- Floor of a small quadcopter's frame, which also distributes battery power: 57 A at peak.
- Datum: plate centre, x to the right, y to the rear.
- Four arms stand on top along the diagonals, 47 to 60 mm from the centre; four legs press from below. Each pair shares two M2.5 screws, 51 mm out and 10 mm to each side.
- A mast foot takes four M3 bolts at x ±16, y 66 and 81.
- A power module takes two M3 bolts at x −43, y ±12.5.
- The battery, 42 mm wide, hangs below on foam pads within x ±20, y −83 to −53 and 22 to 52. A strap 20 x 2 mm holds it at y 0.
- Loads: 30 N of test gear at the middle; 40 N of tension in the battery strap, which draws the battery into its pads with 80 N; 100 N landings on a leg.
- Dry outdoor use; 12 a year.

The plate must be both structure and conductor, so it is a circuit board: FR4, 1.6 mm thick, with heavy copper, routed to outline.

The body is 110 mm wide. Its corners are cut square to the diagonals, 60 mm from the centre, which just carries the arms' feet. Tabs 52 mm wide run to y ±90, under the mast bolts at one end and over the front battery pad at the other.

Slots 4 mm wide take the mast's M3 bolts. Two more, at x ±22, lie over the battery's sides, so the strap pulls straight up. Eight 2.7 mm holes take the arm and leg screws.

The test gear bends the plate between screws 86 mm apart: 30 × 86/4 = 645 N mm. The strap bends it more, the same way: it presses the plate down at y 0 with 80 N, against pads centred 68 mm before and 37 mm behind, which gives up to 80 × 68 × 37/105 = 1,917 N mm. Across y 0 the slots and a window leave 82 mm of width, so the stress is at most (645 + 1,917)/(82 × 1.6²/6) = 73 MPa, about a fifth of this laminate's bending strength.

CAD program (build123d, mm):

```python
"""Lower plate."""

import math
from build123d import *

ARM_ANGLES = (225, 315, 45, 135)  # near left, near right, far right, far left
PCB = 1.6
POST_HOLE = (51, 10)
LOWER_EDGE = ((22, 90), (26, 86), (26, 59), (55, 30))  # one quarter
TAB_SLOT_X, TAB_SLOT_Y, TAB_SLOT_L, TAB_SLOT_W = 16, 70, 30, 4
VENT_SLOTS, VENT_SLOT_W = ((-8.5, 28), (0, 38), (8.5, 28)), 3  # x, length
STRAP_SLOT_X, STRAP_SLOT_L, STRAP_SLOT_W = 22, 26, 4  # over the battery's sides, so that the strap pulls straight up
LOWER_WINDOWS = ((45, 2, 90, 11, 28), (40, 1, 0, 11, 30), (47, 4, 45, 11, 10))  # distance, count, first angle, size along and across
SPARE_HOLE_D = 3.2
PLATE_HOLE = 2.7
MODULE_SIZE = (24, 18, 9)
MODULE_BOLT_Y = 12.5
MODULE_X = MODULE_SIZE[0] / 2 - LOWER_EDGE[-1][0]  # its socket stands at the plate's edge


def both(points):
    """Points to one side of the x axis, and their mirror images, as one closed run."""
    return [*points, *((x, -y) for x, y in reversed(points))]


def all_round(quarter):
    """A quarter of an outline, mirrored about both axes."""
    half = both(quarter)
    return reversed([*half, *((-x, -y) for x, y in half)])


def pair(hole):
    return [(hole[0], side * hole[1]) for side in (1, -1)]


def turned(point, angle):
    c, s = math.cos(math.radians(angle)), math.sin(math.radians(angle))
    return (point[0] * c - point[1] * s, point[0] * s + point[1] * c, *point[2:])


def on_arms(hole):
    """Where a pair of holes of each arm lies in the frame."""
    return [turned(p, angle) for angle in ARM_ANGLES for p in pair(hole)]


MODULE_BOLTS = pair((MODULE_X, MODULE_BOLT_Y))

with BuildPart() as plate:
    with BuildSketch() as plan:
        Polygon(*all_round(LOWER_EDGE), align=None)
        fillet(plan.vertices(), 3)
        with GridLocations(2 * TAB_SLOT_X, 2 * TAB_SLOT_Y, 2, 2):
            SlotOverall(TAB_SLOT_L, TAB_SLOT_W, rotation=90, mode=Mode.SUBTRACT)
        with GridLocations(2 * STRAP_SLOT_X, 0, 2, 1):
            SlotOverall(STRAP_SLOT_L, STRAP_SLOT_W, rotation=90, mode=Mode.SUBTRACT)
        for x, length in VENT_SLOTS:
            with Locations((x, 0)):
                SlotOverall(length, VENT_SLOT_W, rotation=90, mode=Mode.SUBTRACT)
        for distance, count, angle, *size in LOWER_WINDOWS:
            with PolarLocations(distance, count, angle):
                RectangleRounded(*size, 2, mode=Mode.SUBTRACT)
        with Locations(*on_arms(POST_HOLE)):
            Circle(PLATE_HOLE / 2, mode=Mode.SUBTRACT)
        with Locations(*MODULE_BOLTS):
            Circle(SPARE_HOLE_D / 2, mode=Mode.SUBTRACT)
    extrude(amount=PCB)

result = plate.part
```
